- The visible middle of a robot's face, silver grey, one a year. Datum: its centre.
- Eyes: lids of 41 mm, 54 mm to each side, 94 ahead, 4 up. They slide forward 100 mm on 8 mm stalks. Each stalk's set screw faces up, 38 mm behind the centre.
- Inner metal plate: top at -19 mm, with screw holes 84 mm to each side and 28 ahead and behind. A separate cover, 202 mm across, closes the underside.
- Camera between the eyes, lens 8 mm, 4.5 mm down; screws 12 mm to each side, 101 ahead.
- Above: a 184 mm disc, underside at 39 mm, tips 8 degrees each way about a cross axis at 52 mm. Its servo's underside is at 34.2 mm, with M2.5 threads 10 mm to each side, 6 and 32 behind. Its lead comes up from inside, 47 mm behind the centre.
- Each eyelid's small plug must be connected by hand from above. The sockets are inside, 23 mm to each side and 7 ahead.

It is a thin curved shell with cups, posts and a servo seat inside, and only one is needed. That suits sintered PA12, then paint; a mould could never pay.

The disc is 236 mm across and, with its cover, 54 thick; its wall is 2.2 mm. Its top is flat to 65 mm radius, then falls away. Without that fall the tipping disc would strike it. A fall from 75 mm would leave only 0.2 mm at 8 degrees, which is too little: sintering and paint can take 0.3 mm or more, and the two would rub. From 65 mm, 1.0 mm is left. One degree more would still use that up, so the servo's limits must be set with care.

The inside starts its fall at 75 mm, in line with the cover, which would otherwise strike the metal plate's corners. The wall is then 1.5 mm at its thinnest, and 1.0 under the seam down the nose. The cover's designer is asked for the same fall, from 65 mm outside and 75 inside; without it the cover's edge would stand 0.7 mm proud of this part.

The eye cups clear the lids by 1 mm, with 8.4 mm holes for the stalks. Four 9 mm posts take tapping screws through the metal plate, and two ribs stiffen the top between them. A raised pad meets the servo at 34.2 mm.

Two hatches, 46 mm square, let fingers in to plug the lids' leads; the disc above hides them. Holes of 7 mm pass a key to the stalks' screws.

The model, in CadQuery:

```python
"""Middle disc."""

import math

import cadquery as cq

Y = cq.Vector(0, 1, 0)
Z = cq.Vector(0, 0, 1)
BOTH = (-1, 1)
CLEAR = {2: 2.2, 2.5: 2.9, 3: 3.4, 4: 4.5, 5: 5.5, 6: 6.6, 8: 9}
PILOT = {2.2: 1.7, 2.9: 2.3}  # for tapping screws in PA12
DISC_SERVO = dict(w=35.6, back=11.3, length=50.6, h=35.5, horn=22, face=21, pcd=16, screw=2.5, rows=(6, 32), across=10)
DISC_R = 118
DISC_RIM = 20
DISC_HALF = 27
DISC_FLAT = 65  # the radius at which the outside starts to fall, to clear the tipping disc
ROOM_FLAT = 75  # the same for the inside, in line with the cover, which must clear the metal plate's corners
SHELL = 2.2
TRAY_R = 101
DISC_AXIS = 52
EYE_X = 54
EYE_Y = -94
EYE_Z = 4
LID_D = 41
NOSE_Z = -4.5
SKELETON_Z = -19
HEAD_POSTS = [(x, y) for x in (-84, 84) for y in (-28, 28)]
CAMERA_Y = -101
CAMERA_SCREW = 12
STALK_D = 8
STALK_END = 43
STALK_KEY = 5
NOSE_SEAM = (0.8, 0.5, 12)  # width, depth, and the height at which it ends
HEAD_HATCH = (46, 46)
HEAD_HATCH_AT = (41, 1)


def block(x, y, z):
    """A box between pairs of coordinates; a single number is a width about zero."""
    spans = [sorted(v) if isinstance(v, tuple) else (-v / 2, v / 2) for v in (x, y, z)]
    return cq.Workplane().box(*(b - a for a, b in spans), centered=False).translate(tuple(a for a, b in spans))


def rods(spots, along, d, length):
    return cq.Workplane().newObject([cq.Solid.makeCylinder(d / 2, length, cq.Vector(*at), along) for at in spots])


SERVO_SEAT = DISC_AXIS - DISC_SERVO["w"] / 2


def middle_body(wall):
    """The middle disc, less a wall all round: a crowned disc with a barrel rim and the upper lip's facet."""
    r, rim, half = DISC_R - wall, DISC_RIM - wall, DISC_HALF - wall
    flat = ROOM_FLAT if wall == SHELL else DISC_FLAT  # the nose's seam follows the outside
    # the crown's arc leaves the flat without a kink
    run, fall = r - 4 - flat, half - rim
    crown_r = (run**2 + fall**2) / (2 * fall)
    turn = math.atan2(fall, run)
    mid_x, mid_z = flat + crown_r * math.sin(turn), half - crown_r * (1 - math.cos(turn))
    body = (
        cq.Workplane("XZ")
        .moveTo(0, -half)
        .lineTo(0, half)
        .lineTo(flat, half)
        .threePointArc((mid_x, mid_z), (r - 4, rim))
        .threePointArc((r, 0), (r - 4, -rim))
        .threePointArc((mid_x, -mid_z), (flat, -half))
        .close()
        .revolve(360, (0, 0, 0), (0, 1, 0))
    )
    if not wall:
        body = body.edges("%CIRCLE").filter(lambda e: abs(e.radius() - r + 4) < 0.01).fillet(3)
    facet = cq.Plane(origin=(0, -DISC_R, -10), xDir=(1, 0, 0), normal=(0, 0.64, 0.77))
    return body.cut(cq.Workplane(facet).workplane(offset=wall).rect(400, 400).extrude(-60))


def disc_servo_seat(disc, s):
    """The pad for a disc's servo, on the top (1) or bottom (-1) of the middle disc."""
    spots = [(t * DISC_SERVO["across"], s * y, s * (SERVO_SEAT - 4)) for t in BOTH for y in DISC_SERVO["rows"]]
    return (
        disc.union(block(30, (s * -2, s * 38), (s * (DISC_HALF - 1), s * SERVO_SEAT)))
        .cut(rods(spots, Z * s, CLEAR[2.5], 4))
        .cut(rods(spots, Z * -s, 5.6, 8))
    )


def eye_socket(r):
    """A ball's room that opens to the front."""
    return (
        cq.Workplane("XY")
        .moveTo(0, r)
        .threePointArc((r * math.sqrt(0.5), r * math.sqrt(0.5)), (r, 0))
        .lineTo(r, -35)
        .lineTo(0, -35)
        .close()
        .revolve(360, (0, 0, 0), (0, 1, 0))
    )


eyes = [(s * EYE_X, EYE_Y, EYE_Z) for s in BOTH]
posts = [(*at, SKELETON_Z) for at in HEAD_POSTS]
lens = [(s * CAMERA_SCREW, CAMERA_Y, NOSE_Z) for s in BOTH]
socket, cup = eye_socket(LID_D / 2 + 1), eye_socket(LID_D / 2 + 2.8)

room = middle_body(SHELL)  # less cups, posts and ribs
for at in eyes:
    room = room.cut(cup.translate(at))
room = room.cut(rods(posts, Z, 9, 60)).cut(rods(lens, -Y, 6, 20))
for s in BOTH:
    room = room.cut(block(170, (s * 27, s * 29), (DISC_HALF - 9, DISC_HALF)))

# down the bridge of the nose
seam = block(NOSE_SEAM[0], (-DISC_R - 1, -TRAY_R + 10), (NOSE_SEAM[2], DISC_HALF + 1)).cut(middle_body(NOSE_SEAM[1]))

disc = (
    middle_body(0)
    .cut(room)
    .cut(seam)
    .cut(rods([(0, 0, SKELETON_Z - 0.5)], -Z, 2 * TRAY_R + 0.6, 20))
)
for at in eyes:
    disc = disc.cut(socket.translate(at))
disc = (
    disc.cut(rods(eyes, Y, STALK_D + 0.4, 30))
    .cut(rods([(0, -DISC_R - 1, NOSE_Z)], Y, 8.4, 9))
    .cut(rods(posts, Z, PILOT[2.9], 12))
    .cut(rods(lens, -Y, PILOT[2.2], 7))
)
disc = disc_servo_seat(disc, 1)
# servo lead; key holes to the stalks
disc = disc.cut(rods([(0, 47, DISC_HALF)] + [(s * EYE_X, STALK_END - STALK_KEY, DISC_HALF) for s in BOTH], -Z, 7, 5))
# through these each lid's lead is drawn out behind its stalk and plugged in
hatches = (
    cq.Workplane("XY", origin=(0, 0, DISC_HALF))
    .pushPoints([(s * HEAD_HATCH_AT[0], HEAD_HATCH_AT[1]) for s in BOTH])
    .rect(*HEAD_HATCH)
    .extrude(-2 * SHELL)
    .edges("|Z")
    .fillet(8)
)
disc = disc.cut(hatches)

result = disc
```
